- Supports the oil tank of a hydraulic power pack inside a truck's body. The pack also hangs from a plate higher up.
- Datum: the side plate's inner face and the floor.
- Tank: flat underside 395 mm above the floor, starting 4 mm from the side plate and 240 mm wide.
- Side plate: 8 mm thick, with two 11 mm holes for M8 screws, 55 mm apart and 340 mm above the floor. Its inside cannot be reached with a spanner once the tank is in.
- Below the tank two sprung posts, each with a 24 mm washer, rise to 348 mm; their axes are 39 and 115 mm from the side plate.
- The welded floor of the bay is at 323 mm.
- Load: the whole pack, 19 kg, at worst.
- 300 a year.

A block or a leg beneath the tank would have to dodge the two sprung posts, so the support reaches out from the side plate as a shelf. One bend in 4 mm S235 sheet makes it: a 100 mm shelf on top and a 64 mm leg against the side plate, 85 mm long. The shelf's underside is 391 mm up and clears the posts by 43 mm.

With all 19 kg at the shelf's edge, 186 N x 100 mm over 227 mm³ gives 82 MPa at the bend. The same moment runs down the leg to the screws, where the two holes leave 64 mm of its width: over 171 mm³ it gives 109 MPa, under half of S235's yield strength of 235 MPa.

The leg has two 10.5 mm holes for M8 weld nuts, so the screws go in from outside and nobody has to hold a nut. The side plate's wide holes let the shelf be pushed up against the tank before tightening. The leg ends 8 mm above the bay's floor, because a weld fills the corner: a fillet with a 4 mm throat runs 5.7 mm up the side plate, and a leg that ended only 2 mm above the floor would stand on it. The 9 mm left below the holes' centres still carries the weld nuts.

The model, in CadQuery:

```python
"""Tank rest. x runs back from the front of the truck's body, y inward from the side plate's inner face, z up from the floor."""

import cadquery as cq

WELD_NUT_HOLE = 10.5
REST_SCREWS = [(170, 340), (225, 340)]
DECK_Z = 303
DECK_T = 20
DECK_TOP = DECK_Z + DECK_T
TRAY_T = 4
PACK_Z = 652
TANK = (135, 240, 238)
MANIFOLD_H = 38

TANK_Z = PACK_Z - MANIFOLD_H / 2 - TANK[2]

x0 = REST_SCREWS[0][0] - 15
length = REST_SCREWS[1][0] - REST_SCREWS[0][0] + 30
leg_end = DECK_TOP + 8  # the leg ends above the weld in the floor's corner

rest = (
    cq.Workplane("YZ")
    .workplane(offset=x0)
    .polyline([
        (100, TANK_Z),
        (0, TANK_Z),
        (0, leg_end),
        (TRAY_T, leg_end),
        (TRAY_T, TANK_Z - TRAY_T),
        (100, TANK_Z - TRAY_T),
    ])
    .close()
    .extrude(length)
)

# the bend, with an inner radius of TRAY_T
rest = rest.edges(cq.selectors.NearestToPointSelector((x0 + length / 2, 0, TANK_Z))).fillet(2 * TRAY_T)
rest = rest.edges(cq.selectors.NearestToPointSelector((x0 + length / 2, TRAY_T, TANK_Z - TRAY_T))).fillet(TRAY_T)

holes = cq.Workplane("XZ").pushPoints(REST_SCREWS).circle(WELD_NUT_HOLE / 2).extrude(-TRAY_T)

result = rest.cut(holes)
```
